A lid is wanted for the outside of a robot's elbow, where it hides a bearing and a cable connector that service people must get at. 3,000 a year.

Put the origin on the elbow axis at the rim it closes, z outward. The rim is a 2 mm wall round a long pocket: half rounds of 20.4 mm radius about (0, 0) and (−56.7, 0), joined by straight sides. Bosses level with the rim, bored for 2 mm thread-forming screws, stand at (−9.8, ±15.4), (−54, −15.4) and (−57.2, 15.4).

Inside, the connector's latch rises to z = 2.3 near the middle of the pocket, and a 1.9 mm lead crosses the axis with its top at z = 3.2. Neither may be pinched. Expect hands to grip the arm here. Screw heads are 3.8 mm across and 1.6 mm high and shouldn't stand out.

The height comes from the lead. Its top is at z = 3.2, so the ceiling lies at 3.3 mm, and a 2 mm wall brings the lid to 5.3 mm. The lead only just clears, so it has to be laid flat before closing.

The lid is ABS, from a plain two-plate mould, since nothing on it is undercut. A 4.2 mm chamfer runs all round the outer edge, which is comfortable where hands grip; the inside follows it to keep the wall even.

Four screw tubes stand on the pocket's bosses and hold the skin 0.2 mm off the rim. That gives an even shadow line and hides small differences between the mouldings. A lip 1 mm thick and 0.8 mm deep drops inside the rim with 0.15 mm of play and locates the lid. The heads sit in 4.2 mm wells, 3.3 mm deep, on 2 mm of plastic.

The part in CadQuery (millimetres):

```python
"""Elbow idler cover."""

from math import radians, tan
import cadquery as cq

IDLER_SIDE = -1
WALL = 2
DRAFT = 1  # outer skins
FINE = 0.6  # ribs, bosses and pockets
CHAMFER = 4.2
SEAM = 0.2  # shadow gap between two shells
PLAY = 0.1  # a side, between mouldings and what they locate
ST2_CLEAR, ST2_WELL = 2.3, 4.2
TUBE_WALL = 1.1
SCREW_FLOOR = 2  # plastic under a head
ELBOW_RADIUS, ELBOW_LENGTH = 20.5, 77.2
ELBOW_INNER, ELBOW_FACE = 31.4, 44
ELBOW_SCREWS = ((-9.8, 15.4), (-9.8, -15.4), (-54, 15.4), (-57.2, -15.4))
COVER_T = 5.3
COVER_LIP_H, COVER_LIP_T = 0.8, 1


def cheek_outline(z, height, inset=0):
    """The cheek's outline at z, drawn in by inset, on a workplane at the given height."""
    inset += (z - ELBOW_INNER) * tan(radians(DRAFT))
    reach = ELBOW_LENGTH - ELBOW_RADIUS
    r = ELBOW_RADIUS - inset
    return cq.Workplane("XY", origin=(-reach / 2, 0, height)).slot2D(reach + 2 * r, 2 * r)


def slab(outline, height, edge):
    """A drafted slab whose outer edge is chamfered."""
    return outline.extrude(height, taper=DRAFT).faces(">Z").edges().chamfer(edge)


def pins(d, z0, z1, points, grow=0):
    """Round bosses or holes that are d across at z0 and widen toward z1 by the draft."""
    outline = cq.Workplane("XY", origin=(0, 0, z0)).pushPoints(points).circle(d / 2)
    return outline.extrude(z1 - z0, taper=-grow) if grow else outline.extrude(z1 - z0)


side = IDLER_SIDE

screws = [(x, side * y) for x, y in ELBOW_SCREWS]
seam = ELBOW_FACE - COVER_T
lip = WALL + 1.5 * PLAY

room = slab(
    cheek_outline(seam, -COVER_LIP_H, lip + COVER_LIP_T),
    COVER_LIP_H + COVER_T - WALL,
    1.9,
).cut(pins(ST2_WELL + 2 * TUBE_WALL, SEAM, COVER_T, screws))

lid = (
    cheek_outline(seam, -COVER_LIP_H, lip)
    .extrude(COVER_LIP_H + SEAM)
    .cut(pins(2 * ST2_WELL, -COVER_LIP_H, SEAM, screws))
    .union(slab(cheek_outline(seam, SEAM), COVER_T - SEAM, CHAMFER))
    .cut(room)
    .union(pins(ST2_WELL, 0, SEAM, screws))
    .cut(pins(ST2_WELL, SCREW_FLOOR, COVER_T, screws, FINE))
    .cut(pins(ST2_CLEAR, 0, COVER_T, screws))
)

result = lid
```
